When a robot's turning axis overruns at full speed, this part has to end the motion and be thrown away afterwards. It sits on a flat steel face with an M4 thread, 8 mm deep, in the middle. Its axis is tangent to a circle of 104 mm radius about the turning axis. Its free end meets a flat steel slider, 29 wide and 21 high, square on.

The moving arm brings about 790 J, and the motor goes on pushing with 1,000 N·m while it stops. The drive's own peak of 2,000 N·m must not damage the part. A fixed face runs 12 mm below the part's axis. The head of an M8 screw, 8 mm high, hangs over the tube's middle and ends 12 mm above the axis.

A fitter changes it with a hexagon key. Two per robot, so 800 a year, plus spares.

A tube that folds takes up energy at a nearly even force and costs little to replace. It must hold more than 2,000 / 0.104 = 19 kN, or the drive alone would crush it.

I choose 20 mm outside, a 3 mm wall and 64 mm length, in 6061-T6. The section is 160 mm², and I expect folding at about 37 kN, to be confirmed by test. Over 55% of the length, 35 mm, that takes 1,300 J. The need is 790 J plus 1,000 × 0.035 / 0.104 = 340 J.

It is turned from bar, which leaves a 3 mm floor in one piece with the wall. An M4 screw goes in through the open mouth and clamps that floor. The last 2 mm of the mouth taper to 18 mm outside, so the first fold starts there.

The folds need 15 mm of room about the axis. I expect them to be 0.95 × √(17 × 3) = 6.8 mm deep, about two thirds of it outward, so they reach 14.5 mm from the axis and would strike the fixed face and the screw head, which both stand at 12 mm. A slimmer tube doesn't help: at 16 mm outside with the same wall, its folds still reach 12 mm, and it takes up only the 1,130 J that it must, with nothing to spare.

So I ask the neighbours' designers for the room. At each end of the slider's travel, the base's face is to be cut 3 mm lower under the tube. The slider's foot, which lies flush in it, is to be cut as much on both sides of the head, and its strength checked at the 11 mm that are left. The M8 screw over each tube is to get a low head, 5 mm high. Until all three are done, the folds strike, and the tube must not go into service. The folding test must also show that the folds stay within those 15 mm.

The model, in build123d:

```python
"""Column crush tube."""

import math
from collections import namedtuple
from build123d import *

LEAD = 0.5  # lead-in chamfer
CLEAR = {3: 3.4, 4: 4.5, 5: 5.5, 6: 6.6, 8: 9, 10: 11, 12: 13.5, 20: 22}
Crush = namedtuple("Crush", "d wall length floor tip", defaults=(3, 0))  # with a tip, the foot is a cone down to that diameter, which centres the tube in a drilled pocket
COLUMN_CRUSH = Crush(20, 3, 64)
CRUSH_M = 4
DRILL_POINT = 118


def turned(profile, on=Plane.XY, mode=Mode.ADD):
    """Revolves corners (diameter, z) about the plane's normal; a third number rounds that corner."""
    with BuildSketch(Plane(on.origin, x_dir=on.x_dir, z_dir=-on.y_dir), mode=Mode.PRIVATE) as half:
        with BuildLine():
            Polyline([(p[0] / 2, p[1]) for p in profile], close=True)
        make_face()
        for d, z, radius in (p for p in profile if len(p) == 3):
            fillet(half.vertices().sort_by_distance((d / 2, z, 0))[0], radius)
    return revolve(half.sketch, Axis(on.origin, on.z_dir), mode=mode)


def ring(outside, inside):
    """A closed profile from an outside and an inside that both run toward +z."""
    return [*outside, *inside[::-1]]


def nose(d, z, way):
    """The two corners of a chamfered shaft end; way is 1 at the upper end and -1 at the lower."""
    return [(d, z - way * LEAD), (d - 2 * LEAD, z)][::way]


def crush_cone(size, d):
    """The corner at diameter d of the cone that a tube's foot and its pocket share."""
    return d, (d - size.tip) / 2 / math.tan(math.radians(DRILL_POINT / 2))


def crush_profile(size):
    hole, d = CLEAR[CRUSH_M], size.d - 2 * size.wall
    foot = [crush_cone(size, size.tip), crush_cone(size, size.d)] if size.tip else nose(size.d, 0, -1)
    return [*foot, (size.d, size.length - 2), (size.d - 2, size.length)], [(hole, 0), (hole, size.floor), (d, size.floor), (d, size.length)]


size = COLUMN_CRUSH

with BuildPart() as tube:  # its thinned mouth starts the first fold
    turned(ring(*crush_profile(size)))

result = tube.part
```
